We need the piece that turns a breaker's arrival into the throw of a snap switch. Measure from its pivot: x to the rear, z up, y across, in a room from y -0.15 to 8.15.

It turns on a fixed 2 mm pin. The housing's rear wall spans x 2.1 to 3.3, with a window at z 11.4 to 14.4 and y 5.4 to 8.1. A striker comes from behind and stops 0 to 1.5 mm from the wall's outer face. By then the piece must have turned 10 degrees forward, with at most 5 N of push.

A tension spring of 0.5 mm wire hooks on at (-4.8, 8.0), y 5.0. It pulls upward with 3.8 N at rest and 6.6 N at 10 degrees, 6.9 mm from the pivot. That point passes between two prongs, at y 3.3 and 6.7. The switch blade, 0.5 mm thick, pivots at (-5.9, 8.7), leans back 7 degrees, snaps 31 degrees forward and has a prong at y 6.7 to 8; push it over if it sticks. A stop rib ends at (-5.1, 12.3), below y 1.9. A thumb may press with 50 N. Yearly: 20,000.

The piece needs a nose, a spring crank and a heel. One moulding carries them all on a common hub, 3.8 mm across with a 2.2 mm bore. PBT-GF30 is stiff and takes up little water, so the 0.2 mm of play on the pin stays.

The nose is an arc of 13.2 mm radius about the pivot, so it slides through the window without rising. It stands 4.2 mm out of the wall. Ten degrees use 2.1 mm of that, and a striker stopping 1.5 mm short gives 2.7. The push is 6.6 x 6.9 / 12.5 = 3.6 N.

The crank is 1.4 mm thick, to pass between the prongs, and has a 1.1 mm eye for the spring's hook. The heel, 1.3 mm wide, slopes up and forward from the arm. On the nose's arc it would meet the blade's prong after 2.9 mm, too late for a striker that stops 1.5 mm short: 0.2 mm of travel would be lacking, and a stuck blade would stay where it is. So the heel's front end is carried 1.8 mm higher, to z 16.1. There it meets the prong after 2.3 mm, has 0.4 mm left to push it loose, and still clears the blade once thrown. A full-width arm, thinning upward to 1.5 mm, joins them; it rests on the rear wall and meets the stop rib. The mould pulls straight along the pivot, parted where crank and nose meet and stepped under the heel.

CAD program (build123d, mm):

```python
"""Lever."""

from build123d import *

DRAFT = 0.5
PLAY = 0.1
DEPTH = 43
WALL = 1.2
EDGE_R = 0.3
HOOK_EYE_D = 1.1
PIVOT, PIVOT_D, HUB_D = (39.7, 3.3), 2, 3.8
LEVER_W = 8
NOSE_W = 2.3
HEEL_W = 1.3
CRANK_W = 1.4
ARM_T = 1.5
ANCHOR, ANCHOR_D = (34.9, 11.3), 2.9  # its crank carries the spring's end past the fulcrum
NOSE_AT, NOSE_H, NOSE_ANGLE, ARM_ANGLE, HEEL_ANGLE = 13.2, 2.2, 29, 7, -4.2  # the nose stands 4.2 out
HEEL_RISE = 1.8  # of its front end above the nose's arc, to reach a stuck blade before the striker stops


def across(y):
    return Plane.XZ.offset(-y)


def outline(points, radius=EDGE_R):
    with BuildSketch() as sketch:
        with BuildLine():
            Polyline(points, close=True)
        make_face()
        if radius:
            fillet(sketch.vertices(), radius)
    return sketch.sketch


def drafted(sketch, y_wide, y_narrow):
    """A side profile drawn out across the piece, narrowing by the draft."""
    with BuildPart() as prism:
        with BuildSketch(across(y_wide)):
            add(sketch)
        extrude(amount=y_wide - y_narrow)
        walls = [f for f in prism.faces() if abs(f.normal_at().Y) < 0.5]
        draft(walls, Plane((0, y_wide, 0), z_dir=(0, y_narrow - y_wide, 0)), DRAFT)
    return prism.part


def discs(places, d):
    with BuildSketch() as sketch:
        with Locations(*places):
            Circle(d / 2)
    return sketch.sketch


def link(a, b, width):
    with BuildSketch() as sketch:
        SlotCenterPoint((Vector(a) + Vector(b)) / 2, b, width)
    return sketch.sketch


def lever_head(start, end):
    """Part of the arc about the pivot that forms the nose, between two angles from upright."""
    with BuildSketch() as head:
        with BuildLine(mode=Mode.PRIVATE):
            arc = CenterArc((0, 0), NOSE_AT, 90 - end, end - start)
        SlotArc(arc, NOSE_H)
    return head.sketch


def lever_heel():
    """It slopes up from the arm, follows the blade, and forces it over if its tip sticks."""
    root, front = [Vector(0, NOSE_AT).rotate(Axis.Z, -angle) for angle in (ARM_ANGLE, HEEL_ANGLE)]
    return link(root, front + Vector(0, HEEL_RISE), NOSE_H)


parting, back, anchor = LEVER_W - NOSE_W, DEPTH - WALL - PIVOT[0], Vector(ANCHOR) - Vector(PIVOT)
with BuildSketch() as arm:
    Circle(HUB_D / 2)
    add(outline([(-ARM_T / 2, 0), (HUB_D / 2 - PLAY, 0), (back, NOSE_AT), (back - ARM_T, NOSE_AT)], 0))
with BuildSketch() as crank:
    add(link((0, 0), anchor, ANCHOR_D))
    add(discs([anchor], HOOK_EYE_D), mode=Mode.SUBTRACT)
with BuildPart() as lever:
    add([drafted(arm.sketch, parting, y) for y in (0, LEVER_W)])
    add(drafted(crank.sketch, parting, parting - CRANK_W))
    add(drafted(lever_head(ARM_ANGLE + 1, NOSE_ANGLE), parting, LEVER_W))
    add(drafted(lever_heel(), LEVER_W - HEEL_W, LEVER_W))
    with BuildSketch(across(LEVER_W)):
        Circle(PIVOT_D / 2 + PLAY)
    extrude(amount=LEVER_W, mode=Mode.SUBTRACT)

result = lever.part
```
